Ten links a year, please, from a robot's shoulder to its elbow. Datum is on the shoulder axis; x runs along the link, y along the axis. The elbow axis is parallel, at x = 266.

- Shoulder gear: output face at y = 105, eight M6 on 32 mm, 15 mm centring head. Body 72 mm across, bolt heads 91 mm across up to y = 82, flange 93 mm across up to y = 77, ring face at y = 74.
- Elbow gear: output face at y = 91, six M5 on 27 mm, 15 mm head. Body 63 mm, bolt heads 78 mm across up to y = 66, flange 79 mm across up to y = 62, ring face at y = 61.
- Caps on the far side: 76 mm at y = 133 and 66 mm at y = 115, each with three M3, on 66 and 56 mm circles.

The gear screws go in from the caps' side. Leads pass through both heads and need long loops inside. Peak torque is 107 N m at the shoulder and 60 at the elbow. Wiped wet: a PTFE-faced foam tape, 1.5 mm thick, goes round each gear's body, at y = 84 to 90 and y = 68 to 74, and the link must squeeze it by a third. No money for steel moulds or dies.

The leads' loops call for a hollow link, and ten a year without dies point to sand casting, in A356 treated to T6. One core forms the hollow and comes out through the cap openings, 56 and 46 mm across. The same openings let a driver reach the gear screws. The skin has 1.5° of draft from a parting plane along the middle.

The wall is 4.5 mm, for the casting's sake. At mid-length the section is about 70 × 50 mm; even the full 107 N m over roughly 15,000 mm³ gives only 7 MPa.

Both hubs are milled from each side. Toward the gears, the faces stand 1 mm off the rings, and stepped pockets clear flanges, bolt heads and bodies, with 1 mm round each body to squeeze its tape by a third. Each ends in a 7 mm floor with a 15 mm bore that sits on the centring head, so the links are centred without dowels. White paint covers the outside.

CAD program (build123d, mm):

```python
"""Upper arm."""

import math
from bisect import bisect
from collections import namedtuple
from functools import cache
from itertools import accumulate
from types import SimpleNamespace as Sizes
from build123d import *

GAP = 1
UPPER_ARM = 266
GEAR_SEAT = 3
LINK_FACE = 11
LINK_FLOOR = 7
LINK_BORE = 15
LARGE = Sizes(name="20", ring=98, flange=93, rim=10, pcd=82, bolt=5, bolt_l=22, pilot=56, spigot=3, gear=72, spline=52, top=41, relief=94,
              output=58, proud=1.1, centre=14, out_pcd=32, out_bolts=8, out_bolt=6, out_thread=9, out_bolt_l=16, washer=(11, 1.6),
              case=72, stator=60, gap=36, iron=-7, stack=30, seat=28, lead=25, watts=300, rated=64, peak=107, holds=0.9, grams=(980, 400, 70, 210))
MEDIUM = Sizes(name="17", ring=84, flange=79, rim=8, pcd=71, bolt=4, bolt_l=20, pilot=48, spigot=2, gear=63, spline=44, top=40, relief=80,
               output=49.5, proud=1.1, centre=10, out_pcd=27, out_bolts=6, out_bolt=5, out_thread=10, out_bolt_l=16, washer=(9, 1),
               case=60, stator=50, gap=30, iron=-7, stack=20, seat=24, lead=20.5, watts=160, rated=35, peak=60, holds=0.5, grams=(680, 180, 30, 150))
SMALL = Sizes(name="14", ring=77, flange=73, rim=7, pcd=65, bolt=4, bolt_l=20, pilot=38, spigot=2, gear=56, spline=36, top=37, relief=73,
              output=42.5, proud=0.5, centre=11, out_pcd=23, out_bolts=6, out_bolt=4, out_thread=8, out_bolt_l=14, washer=(8, 0.8),
              case=50, stator=40, gap=25, iron=-11, stack=12, seat=20, lead=17, watts=70, rated=14, peak=30, holds=0.2, grams=(520, 80, 14, 100))
FRONT_BEARING_Z = -6
WINDING = 4
WINDING_AIR = 1
END_PLATE_T, END_SPIGOT, BRAKE_T, HEAD_T = 6, 2, 11, 8.5
CODE_RING_T = 4
READING_GAP = 0.5
LEAD_IN = 0.5
for size in (LARGE, MEDIUM, SMALL):
    size.overhang = FRONT_BEARING_Z - size.iron
    size.nest = WINDING + WINDING_AIR - size.overhang
    size.back = size.iron - size.stack - size.overhang - END_SPIGOT
    size.brake = size.back - END_PLATE_T
    size.head = size.brake - BRAKE_T
    size.tail = size.head - HEAD_T
    size.shaft_end = size.head - READING_GAP - CODE_RING_T
    size.tube_end = size.tail - READING_GAP - CODE_RING_T
    size.floor = size.top + LINK_FLOOR
    size.bolt_seat = GEAR_SEAT + size.rim
    size.heads = size.bolt_seat + size.bolt + GAP
DRAFT = 1.5  # from the parting, z = 0
SHOULDER = Sizes(name="Shoulder", drive=LARGE, pitch=64, roll=117, cap=40, buttons=36, screws=((-28, 38), (-28, -38), (41, 0)), rows=(
    (0, -80, 106, 54, -5, 2.6, 3), (25, -74, 91, 53, -4, 2.5, 2.8), (46, -60, 69, 51, -2, 2.3, 2.4),
    (66, -51, 53, 50, 0, 2.1, 2.1), (92, -49, 49, 49, 0, 2, 2), (121, -49, 49, 49, 0, 2, 2)))
ELBOW = Sizes(name="Elbow", drive=MEDIUM, pitch=51, roll=100, cap=40, buttons=40, screws=((-24, 33), (-24, -33), (40, 0)), rows=(
    (0, -86, 84, 47, -8, 2.6, 3), (22, -80, 71, 46, -6, 2.5, 2.8), (40, -64, 56, 45, -3, 2.3, 2.4),
    (60, -48, 44, 43, 0, 2.1, 2.1), (82, -43, 42, 42, 0, 2, 2), (104, -42, 42, 42, 0, 2, 2)))
UPPER_ARM_ROWS = ((0, 68, 145, 50, 77, 6, 3.3), (30, 70, 139, 47, 79, 4.5, 3.8), (70, 77, 129, 39, 88, 3.5, 4), (133, 73, 123, 35, 90, 3.2, 4),
                  (200, 66, 114, 34, 80, 3.5, 4), (240, 57, 121, 40, 67, 4.5, 3.8), (266, 55, 127, 43, 64, 6, 3.3))
SHOULDER_HUB = Sizes(x=0, module=SHOULDER, face=133, cap=76, opening=56)
ELBOW_HUB = Sizes(x=UPPER_ARM, module=ELBOW, face=115, cap=66, opening=46)
LINK_WALL = 4.5
HUB_LIP = 8
HUB_RELIEF = 14
PITCH = {2.5: 0.45, 3: 0.5, 4: 0.7, 5: 0.8, 6: 1, 8: 1.25, 12: 1}
TAP_DRILL = {2.5: 2.05, 3: 2.5, 4: 3.3, 5: 4.2, 6: 5, 8: 6.8, 12: 11}
CLEARANCE = {2.5: 2.9, 3: 3.4, 4: 4.5, 5: 5.5, 6: 6.6, 8: 9}
POINT = 0.3  # height of a 118 degree point over its diameter
Bore = namedtuple("Bore", "place d depth tap thread sink reamed", defaults=(0, 0, 0, False))
UP = Rot()
DOWN = Rot(180, 0, 0)
TO_Y = Rot(-90, 0, 0)


def ring_of(pcd, count, z, start=0, facing=UP):
    return [Rot(0, 0, start + 360 * k / count) * Pos(pcd / 2, 0, z) * facing for k in range(count)]


def tapped(m, thread, places):
    return [Bore(p, TAP_DRILL[m], thread + 3 * PITCH[m], m, thread) for p in places]


def plain(d, depth, places):
    return [Bore(p, d, depth) for p in places]


def clear(m, thickness, places):
    return plain(CLEARANCE[m], thickness + 0.5, places)


def moved(frame, places):
    return [frame * p for p in places]


def lifted(places, height):
    return [p * Pos(0, 0, height) for p in places]


def spun(points):
    """The solid that a list of (radius, z) corners sweeps about z."""
    return Solid.revolve(Face(Wire.make_polygon([(r, 0, z) for r, z in points])), 360, Axis.Z)


@cache
def drilled_room(d, depth, tap, thread, sink, _reamed):
    """What drill, countersink and tap take out; a thread stands at its major diameter."""
    wall = [(tap / 2, 0), (tap / 2, -thread), (d / 2, -thread)] if tap else [(sink / 2, 0), (d / 2, (d - sink) / 2)] if sink else [(d / 2, 0)]
    return spun([(0, 0), *wall, (d / 2, -depth), (0, -depth - POINT * d)])


def drill(holes):
    add([drilled_room(*h[1:]).moved(h.place) for h in holes], mode=Mode.SUBTRACT)


def disc(d, z0, z1, mode=Mode.ADD, at=(UP,)):
    with Locations(*lifted(at, (z0 + z1) / 2)):
        Cylinder(d / 2, abs(z1 - z0), mode=mode)


def bore(d, z0, z1, at=(UP,)):
    disc(d, z0, z1, Mode.SUBTRACT, at)


def outline(points, plane=Plane.XY):
    """A sketch through corners (u, v), or (u, v, radius) where one is rounded."""
    with BuildSketch(plane) as sketch:
        with BuildLine():
            Polyline(*[p[:2] for p in points], close=True)
        make_face()
        for u, v, radius in (p for p in points if len(p) == 3 and p[2]):
            fillet(sketch.vertices().sort_by_distance((u, v, 0))[0], radius)
    return sketch.sketch


def half_section(points):
    """A turned piece's half section through (diameter, z) corners; a third number is the chamfer of that corner."""
    corners = [Vector(p[0] / 2, p[1]) for p in points]
    path = []
    for k, (p, corner) in enumerate(zip(points, corners)):
        sides = (corners[k - 1], corners[(k + 1) % len(corners)])
        path += [corner + (s - corner).normalized() * p[2] for s in sides] if len(p) == 3 else [corner]
    return outline([(p.X, p.Y) for p in path], Plane.XZ)


def cross_section(x, y0, y1, w, ym, n0, n1):
    """The two halves of an outline across X: y0 to y1 deep, w to each side at ym. n0, n1: how full it is toward y0 and y1 (2 is an ellipse)."""
    points, lean = [], math.tan(math.radians(DRAFT))
    for y, n, way in ((y0, n0, 1), (y1, n1, -1)):
        quarter = [(abs(math.cos(t)) ** (2 / n), w * math.sin(t) ** (2 / n)) for t in (k * math.pi / 400 for k in range(201))]
        points += [Vector(x, ym + (y - ym + way * lean * z) * full, z) for full, z in quarter[::way]]
    run = [0, *accumulate((b - a).length for a, b in zip(points, points[1:]))]
    spots = [(bisect(run, s := run[-1] * k / 16) - 1, s) for k in range(1, 16)]
    through = [points[0], *(points[i] + (points[i + 1] - points[i]) * ((s - run[i]) / (run[i + 1] - run[i])) for i, s in spots), points[-1]]
    step = run[-1] / 16
    return [Edge.make_spline([Vector(p.X, p.Y, side * p.Z) for p in through], [Vector(0, lean, side) * step, Vector(0, lean, -side) * step],
                             parameters=list(range(17)), scale=False) for side in (1, -1)]


def even(rows, count=19):
    """Rows at even steps, on curves that pass through the given ones, start and end level, and never overshoot."""
    rates = [[(v - u) / (b[0] - a[0]) for u, v in zip(a, b)] for a, b in zip(rows, rows[1:])]
    slopes = [[0] * 7, *([2 * p * q / (p + q) if p * q > 0 else 0 for p, q in zip(a, b)] for a, b in zip(rates, rates[1:])), [0] * 7]
    out = []
    for i in range(count):
        x = rows[0][0] + (rows[-1][0] - rows[0][0]) * i / (count - 1)
        k = min(bisect([r[0] for r in rows], x), len(rows) - 1) - 1
        h = rows[k + 1][0] - rows[k][0]
        t = (x - rows[k][0]) / h
        out.append((x, *[(1 + 2 * t) * (1 - t) ** 2 * a + t * (1 - t) ** 2 * h * p + t * t * (3 - 2 * t) * b + t * t * (t - 1) * h * q
                         for a, b, p, q in zip(rows[k], rows[k + 1], slopes[k], slopes[k + 1])][1:]))
    return out


@cache
def body(rows, hubs, wall=0.0):
    """A smooth solid along X through rows (x, y0, y1, w, ym, n0, n1). hubs: which of its two ends are closed by turning the end section about Y. With wall: the room inside."""
    rows = even(rows)
    near = [(rows[max(k - 1, 0)], rows[min(k + 1, len(rows) - 1)]) for k in range(len(rows))]
    inset = [[wall * math.hypot(1, (b[i] - a[i]) / (b[0] - a[0])) for i in (1, 2, 3)] for a, b in near]
    cuts = [cross_section(x, y0 + a, y1 - b, w - c, ym, n0, n1) for (x, y0, y1, w, ym, n0, n1), (a, b, c) in zip(rows, inset)]
    faces = [f for f in Solid.make_loft([Wire(c) for c in cuts]).faces() if f.geom_type != GeomType.PLANE]
    for cut, hub, way in zip((cuts[0], cuts[-1]), hubs, (-1, 1)):
        faces.append(Face.revolve(cut[0], 180, Axis(cut[0] @ 0, (0, way, 0))) if hub else Face(Wire(cut)))
    solid = Solid(Shell(faces))
    return solid.fix()


def output_bolts(s, z):
    return ring_of(s.out_pcd, s.out_bolts, z, 180 / s.out_bolts)


def pitch_frame(m):
    return Pos(0, m.pitch, 0) * TO_Y


def gear_pocket(s):
    """(diameter, z) corners of the pocket that a link has for a gear, from its face to the back of its floor"""
    return [(s.relief, LINK_FACE, LEAD_IN), (s.relief, s.heads), (s.gear + 2, s.heads, LEAD_IN), (s.gear + 2, s.top), (LINK_BORE, s.top, LEAD_IN),
            (LINK_BORE, s.floor)]


def seat_holes(s, frame=UP):
    """Screw holes in that floor, drilled from the gear's side. The gear has no dowel: its bolts carry the torque by friction."""
    return clear(s.out_bolt, LINK_FLOOR + SPOT_FACE, [frame * p * DOWN for p in output_bolts(s, s.top)])


def hub_frame(hub):
    return Pos(hub.x, 0, 0) * pitch_frame(hub.module)


def hub_cap_frame(hub):
    return Pos(hub.x, hub.face, 0) * TO_Y


def hub_cap_screws(hub, z=0):
    return ring_of((hub.cap + hub.opening) / 2, 3, z, 180)


def hub_cap_holes(hub):
    return tapped(3, 4.5, moved(hub_cap_frame(hub), hub_cap_screws(hub)))


def cut_gear_seat(s, frame):
    _, *steps = gear_pocket(s)
    add(revolve(half_section([(0, LINK_FACE - 1), (s.relief + 4 * LEAD_IN, LINK_FACE - LEAD_IN), (s.relief, LINK_FACE + LEAD_IN), *steps[:-1],
                              (LINK_BORE, s.floor + 1), (0, s.floor + 1)]),
                Axis.Z, mode=Mode.PRIVATE).moved(frame), mode=Mode.SUBTRACT)
    drill(seat_holes(s, frame))


def link_room(rows, ends, hubs, floor_stock=0):
    """The hollow of a link, less the pocket and the lip of each hub, and a full wall under both of its milled faces."""
    with BuildPart() as room:
        add(body(rows, ends, LINK_WALL))
        for hub in hubs:
            bore(hub.module.drive.ring, -20, hub.module.drive.floor + floor_stock, [hub_frame(hub)])
            bore(hub.cap + 4, -HUB_LIP, 20, [hub_cap_frame(hub)])
            faced = hub.module.drive.ring + 2 * (HUB_RELIEF + LINK_WALL)
            bore(faced, -20, hub.module.drive.heads + LINK_WALL, [hub_frame(hub)])
            bore(faced, -LINK_WALL, 20, [hub_cap_frame(hub)])
    return room.part


def cut_hub(hub):
    s = hub.module.drive
    bore(s.ring + 2 * HUB_RELIEF, -10, LINK_FACE, [hub_frame(hub)])
    bore(s.ring + 2 * HUB_RELIEF, 0, 20, [hub_cap_frame(hub)])
    bore(hub.opening, s.floor, hub.face, [hub_frame(hub)])
    cut_gear_seat(s, hub_frame(hub))
    drill(hub_cap_holes(hub))


SPOT_FACE = 1.5  # depth to which the seat of the output screws is faced


def upper_arm_room():
    return link_room(UPPER_ARM_ROWS, (True, True), (SHOULDER_HUB, ELBOW_HUB), SPOT_FACE)


with BuildPart() as arm:
    add(body(UPPER_ARM_ROWS, (True, True)))
    add(upper_arm_room(), mode=Mode.SUBTRACT)
    cut_hub(SHOULDER_HUB)
    cut_hub(ELBOW_HUB)

result = arm.part
```
